- Frame of a pipette's screw drive; it also ties the turning head to the handle. 3,000 a year.
- Datum: screw axis; y backward, z up from the cone ends (mm).
- Drive nut: 12.6 round, 9.8 across side flats; slides between z = 113 and 155.2 without turning. Fitted from below.
- Screw's bearing: 9 × 4, z 157.2 to 161.2. A 5.4 collar enters from below.
- Gear cover, over a retainer: deck top z = 161.2; 2 mm pegs at (9.2, 10.2) and (−7.7, −11.1), 2.2 screws at their mirror points.
- Swivel bush: M14 × 1, z 105.2 to 113; it clamps the neck ring below.
- Shells: 17.2 bore below z = 119; bosses at x = ±9.2, z = 151, 2 apart about y = 0.
- Sensor board: back y = −11, holes at z = 141.5 and 156.6; it views the nut at z = 147.
- Loads: estimated 80 N thrust both ways; 12 × 6 = 72 N mm on the nut; 40 N × 49.5 mm = 2 N m tilting the head.

Bearing, nut and head must share one axis, so a single moulding holds all three. Glass-filled PBT keeps it stiff under the thrust and the head's tilting load.

The nut runs in a channel open to the back, which a mould slide can form. It leaves 0.12 mm a side at the nut's front. The nut's 72 N mm bears on the ends of its flats, 8 mm apart: 72 / 8 = 9 N, little for walls of about 1.6 mm.

The foot is 17 mm across to suit the shells' bore. From z = 113.5 to 119 a channel with square front corners, 8.25 mm from the axis, would leave it 8.5 − 8.25 = 0.25 mm of wall, which will not mould soundly. So the channel's front is rounded to a 6.6 mm radius about the screw axis, over its full height. That leaves 1.9 mm of wall in the foot and 0.3 mm round the nut.

Below the channel is the M14 × 1 thread for the bush. Its core diameter of about 12.9 mm lets the 12.6 mm nut in from below.

The bearing drops into a 9.05 mm seat from above and rests on a shoulder round a 7.2 mm hole, wide enough for the screw's collar. Downward thrust presses on that shoulder: 80 N / 23 mm² = 3.5 MPa.

Two lugs 2 mm thick fit between the shells' bosses. A 5.6 × 5 mm window in the front wall lets the sensor see the nut.

CAD program (build123d, mm):

```python
"""Chassis."""

import math
from build123d import *

DRAFT = 0.6
SLOPE = math.tan(math.radians(DRAFT))
PILOT_D = 1.8
CLEAR_D = 2.5
BOSS_D = 4.6
PEG_D = 2
STROKE = 27.7
BLOW_OUT = 2
EJECT = 4
HOME = EJECT + 0.3 + BLOW_OUT  # the blow-out ends before the ejector moves
TRAVEL = HOME + STROKE + 0.2
BUSH_THREAD = 14
FOOT_Z = 105.2
FOOT_D = 17
NUT_Z = 113
NUT_L = 8
NUT_D = 12.6
NUT_FLATS = 9.8
CHANNEL_TOP = NUT_Z + NUT_L + TRAVEL
LOWER_BEARING = (4, 9, 4, 5.6)
SEAT_PLAY = 0.05
LOWER_Z = 157.2
DECK_Z = 161.2
DECK_T = 2
POST_SCREWS = [(-9.2, 10.2), (7.7, -11.1)]
POST_PEGS = [(-x, y) for x, y in POST_SCREWS]
LUG_X, LUG_Z, LUG_T = 9.2, 151, 2
SENSOR_Y = -11
SENSOR_SIZE = (9.6, 27.6)
SENSOR_T = 1
SENSOR_SCREW_Z, SENSOR_PEG_Z, HOME_SENSOR_Z = 156.6, 141.5, 147
UNDER = (Align.CENTER, Align.CENTER, Align.MAX)


def level(z):
    return Plane.XY.offset(z)


def facing(y):
    """The plane for outlines seen from the front; its normal points at the user."""
    return Plane.XZ.offset(-y)


def post(x, z, d, y0, y1, draft=DRAFT):
    """A round post or core pin along y, d across at y0 and widening toward y1."""
    length = abs(y1 - y0)
    plane = Plane((x, y0, z), x_dir=(1, 0, 0), z_dir=(0, y1 - y0, 0))
    if not draft:
        return Solid.make_cylinder(d / 2, length, plane)
    return Solid.make_cone(d / 2, d / 2 + length * math.tan(math.radians(draft)), length, plane)


def brick(x, y, z):
    """A box between two values on each axis."""
    return Solid.make_box(*(abs(b - a) for a, b in (x, y, z)), Plane((min(x), min(y), min(z))))


def slab(face, y0, y1):
    """An outline of the face, drawn out from y0 to y1."""
    return Solid.extrude(facing(y0) * face, (0, y1 - y0, 0))


def block(x, z, w, h, r, y0, y1, draft=1):
    """A rounded box along y, w x h at y0 and widening toward y1."""
    with BuildSketch(mode=Mode.PRIVATE) as sketch:
        RectangleRounded(w, h, r)
    face = facing(y0) * Pos(x, z) * sketch.face()
    return Solid.extrude_taper(face if y1 < y0 else -face, (0, y1 - y0, 0), -draft)


def strap(half, y0, y1, z0, z1, way=-1):
    """A prism along z, half wide at y = 0, that narrows (or, with way 1, widens) toward y0 and y1 by the draft."""
    side = [(half + way * abs(y) * SLOPE, y) for y in (y0, 0, y1)]
    return Solid.extrude(Face(Wire.make_polygon([(x, y, z0) for x, y in side + [(-x, y) for x, y in side[::-1]]])), (0, 0, z1 - z0))


def nut_channel():
    """The nut's way in the chassis, open to the back; its front is round, to leave the foot a sound wall."""
    foot = NUT_Z + 0.5
    straight = block(0, (foot + CHANNEL_TOP) / 2, NUT_FLATS + 0.1, CHANNEL_TOP - foot, 0.1, -NUT_D / 2 - 0.5, 9, DRAFT)  # starts ahead of the round front, which trims it
    return straight & Solid.make_cylinder(NUT_D / 2 + 0.3, DECK_Z, level(0)).fuse(brick((-6, 6), (0, 10), (0, DECK_Z)))


def above_deck():
    """All above the deck's underside, which has draft toward front and back."""
    z = DECK_Z - DECK_T - 0.11
    corners = [(-40, z + 40 * SLOPE), (0, z), (40, z + 40 * SLOPE), (40, z + 40), (-40, z + 40)]
    return Solid.extrude(Face(Wire.make_polygon([(-40, *corner) for corner in corners])), (80, 0, 0))


def deck_outline(front=-NUT_D / 2 - 1.9):
    """Chassis deck, retainer and gear cover in plan: round the four posts, cut away in front for the sensor board."""
    Polygon(POST_SCREWS[0], POST_PEGS[1], POST_SCREWS[1], POST_PEGS[0], align=None)
    offset(amount=BOSS_D / 2 + 0.1)
    with Locations((0, front)):
        Trapezoid(SENSOR_SIZE[0] + 1.2, front + 14.2, 88, align=(Align.CENTER, Align.MAX), mode=Mode.SUBTRACT)


wall, front = NUT_FLATS / 2 + 1.8, -NUT_D / 2 - 2
with BuildPart() as deck:
    with BuildSketch(level(DECK_Z)):
        deck_outline()
    extrude(amount=-DECK_T - 0.2)
    add(above_deck(), mode=Mode.INTERSECT)
with BuildPart() as chassis:
    add(strap(wall, front, 6, NUT_Z + 6, DECK_Z) & Solid.make_cylinder(9.3, DECK_Z, level(0)))
    add(Solid.make_cylinder(FOOT_D / 2, NUT_Z + 7 - FOOT_Z, level(FOOT_Z)))
    add(deck.part)
    add(slab(Pos(0, LUG_Z) * Face.make_rect(2 * LUG_X + 3.8, 6), -LUG_T / 2, LUG_T / 2))
    add([post(0, SENSOR_SCREW_Z, BOSS_D, SENSOR_Y, front + 1), post(0, SENSOR_PEG_Z, 3.6, SENSOR_Y, front + 1), post(0, SENSOR_PEG_Z, PEG_D, SENSOR_Y - SENSOR_T, SENSOR_Y, 0)])
    add(nut_channel(), mode=Mode.SUBTRACT)
    add(Solid.make_cylinder(BUSH_THREAD / 2, NUT_Z + 0.5 - FOOT_Z, level(FOOT_Z)), mode=Mode.SUBTRACT)
    add(Solid.make_cylinder((LOWER_BEARING[1] + SEAT_PLAY) / 2, LOWER_BEARING[2], level(LOWER_Z)), mode=Mode.SUBTRACT)
    add(Solid.make_cylinder(LOWER_BEARING[1] / 2 - 0.9, 4, level(CHANNEL_TOP - 1)), mode=Mode.SUBTRACT)
    add(brick((-2.8, 2.8), (front - 1, 0), (HOME_SENSOR_Z - 2.5, HOME_SENSOR_Z + 2.5)), mode=Mode.SUBTRACT)  # the index sensor looks through here
    add([post(0, SENSOR_SCREW_Z, PILOT_D, SENSOR_Y, SENSOR_Y + 5.9, 0), *(post(side * LUG_X, LUG_Z, CLEAR_D, -2, 2, 0) for side in (-1, 1))], mode=Mode.SUBTRACT)
    for points, d in ((POST_SCREWS, CLEAR_D), (POST_PEGS, PEG_D + 0.13)):
        with Locations([(x, y, DECK_Z) for x, y in points]):
            Cylinder(d / 2, DECK_T + 0.5, align=UNDER, mode=Mode.SUBTRACT)

result = chassis.part
```
